Please design the undriven side of a small robot's upper arm. The other side is turned by a servo, and a cross web makes this one follow.

From the shoulder pivot, along the bar:
- 0: an M3 pivot screw, which turns in the fixed support beside the bar.
- 10 to 17.5 mm and 65.5 to 70.5 mm: two tabs of the 3 mm thick web, on the centre line.
- 48.3 mm: an M3 screw that draws the web's trapped nut toward the bar.
- 80 mm: an M3 pivot screw, on which the forearm turns.

The layer for the bar is 3.2 mm wide, between support and forearm. At motor stall the elbow puts 12 N along the bar and 2.3 N across it. Learners assemble and mend it indoors. 500 a year; the shop laser-cuts sheet and doesn't tap.

Both pivot screws turn in the neighbouring pieces, so this bar has to grip them. It has 2.6 mm holes at 0 and 80 mm, in which M3 screws form a thread without play. The web's screw at 48.3 mm only passes through, so that hole is 3.2 mm.

Laser-cut acrylic, 3 mm thick, leaves 0.1 mm of play on each face in the 3.2 mm layer. The web's slots are 0.2 mm larger than its tabs.

The bar is 11 mm wide, which leaves 3.9 mm on each side of a slot. Even with the full 2.3 N × 80 mm at a slot, the bending stress is 184 / 59 = 3.1 MPa. The 12 N along the bar adds 12 / 23.4 = 0.5 MPa directly and, because the forearm's middle lies 3.1 mm to the side of the bar's, 37 / 11.7 = 3.2 MPa of sideways bending. Together that is 6.8 MPa, about a tenth of cast acrylic's strength of some 70 MPa. The shoulder end widens to a 15.6 mm boss, blended into the bar with 5 mm radii so that no sharp corner starts a crack.

The model, in CadQuery:

```python
"""Left bar."""

import cadquery as cq

STOCK = 3  # cast acrylic sheet, bought 2.8 to 3.2 thick
T = STOCK  # set to the batch's measured thickness before cutting: slots, layers and feeds follow it
FIT = 0.2  # play of a tab in its slot
FREE = 3.2  # hole in which an M3 screw turns
PILOT = 2.6  # hole in which an M3 screw forms its thread, which has no play and grips the screw
ARM = 80  # upper arm, forearm and the three long links
BAR_W = 11
LEFT_BAR_BOSS = 7.8
BLEND_R = 5
WEB_FROM = 10
WEB_TO = 70.5
WEB_LEFT_TABS, WEB_LEFT_SCREW = [(WEB_FROM, 17.5), (65.5, WEB_TO)], 48.3


def bar(x0, x1, width):
    """A round-ended bar along x, between two centres."""
    return cq.Workplane("XY").center((x0 + x1) / 2, 0).slot2D(x1 - x0 + width, width).extrude(T)


def inside_corner(edge):
    """Whether an upright edge is one at which the bar runs into the boss at the origin."""
    return 0 < edge.Center().x < LEFT_BAR_BOSS


part = (
    bar(0, ARM, BAR_W)
    .union(cq.Workplane("XY").circle(LEFT_BAR_BOSS).extrude(T))
    .edges("|Z")
    .filter(inside_corner)
    .fillet(BLEND_R)
)

for x0, x1 in WEB_LEFT_TABS:
    part = part.cut(
        cq.Workplane("XY").center((x0 + x1) / 2, 0).rect(x1 - x0 + FIT, T + FIT).extrude(T)
    )

result = (
    part.faces(">Z")
    .workplane(origin=(0, 0, 0))
    .pushPoints([(0, 0), (ARM, 0)])
    .hole(PILOT)
    .pushPoints([(WEB_LEFT_SCREW, 0)])
    .hole(FREE)
)
```
